An ultrasonic probe hangs from a robot's flange into a water tank, and this upright carries it. Heights are measured down from the flange's face, and distances out from its axis. At the top it bears on a flat seat 32 mm out, between 10 and 18 mm down, and on a block 25 mm wide that ends 50 mm down and has M4 threads at 34 and 44 mm. A loose bar, 12 mm thick and 25 mm wide, lies on its inner face below that block, down to 119.8 mm. On the outer face sits the probe's clamp, with M4 threads 8.5 mm left of centre at 90 mm down and 8.5 mm right at 102 mm, and 3 mm dowels mirrored across from them. The lead may tug the lower end with 10 N, which should move it less than 0.05 mm. Yearly need: 200.

The upright is a 25 x 10 mm aluminium section, anodised because it hangs in water. It is free below the block, over 78 mm down to its end at 128 mm. A 10 N tug there bends it by 10 x 78³ / (3 x 69,000 x 2,083) = 0.011 mm.

The two upper holes are countersunk, so the outer face stays flat. The clamp's screws pass through 4.5 mm holes, which cannot set an angle; two reamed 3.02 mm holes for the dowels do that.

At the bottom a foot, 8 mm high, projects 12 mm under the loose bar. With 0.2 mm of play the bar cannot slip down or turn while the clamp's screws are slack. Foot and upright are milled from one flat bar, so no joint lies under water at that corner.

The part in CadQuery (millimetres):

```python
"""Spine."""

import cadquery as cq

DOWEL_PLAY = 0.02
CLEARANCE = {2.5: 2.9, 3: 3.4, 4: 4.5, 5: 5.5, 6: 6.6, 8: 9}
FLAT_HEAD = 2.24
DOWEL = 3
SPINE_X, SPINE_T, HOLDER_W, SPINE_TOP, SPINE_END, SPINE_FOOT = 32, 10, 25, -10, -128, 8
BAR_T = 12
HOLDER_SCREW = 4
BLOCK_SCREW_Z = (-34, -44)
LOCK_AT = ((-8.5, -90), (8.5, -102))

SPINE_BACK = SPINE_X + SPINE_T
CLAMP_DOWELS = [(-y, z) for y, z in LOCK_AT]

foot = cq.Workplane(origin=(SPINE_X - BAR_T, 0, SPINE_END)).box(
    SPINE_T + BAR_T, HOLDER_W, SPINE_FOOT, centered=(False, True, False)
)

spine = (
    cq.Workplane(origin=(SPINE_X, 0, SPINE_END))
    .box(SPINE_T, HOLDER_W, SPINE_TOP - SPINE_END, centered=(False, True, False))
    .union(foot)
    .copyWorkplane(cq.Workplane("YZ", origin=(SPINE_BACK, 0, 0)))
    .pushPoints([(0, z) for z in BLOCK_SCREW_Z])
    .cskHole(CLEARANCE[HOLDER_SCREW], FLAT_HEAD * HOLDER_SCREW, 90)
    .pushPoints(LOCK_AT)
    .hole(CLEARANCE[HOLDER_SCREW])
    .pushPoints(CLAMP_DOWELS)
    .hole(DOWEL + DOWEL_PLAY)
)

result = spine
```
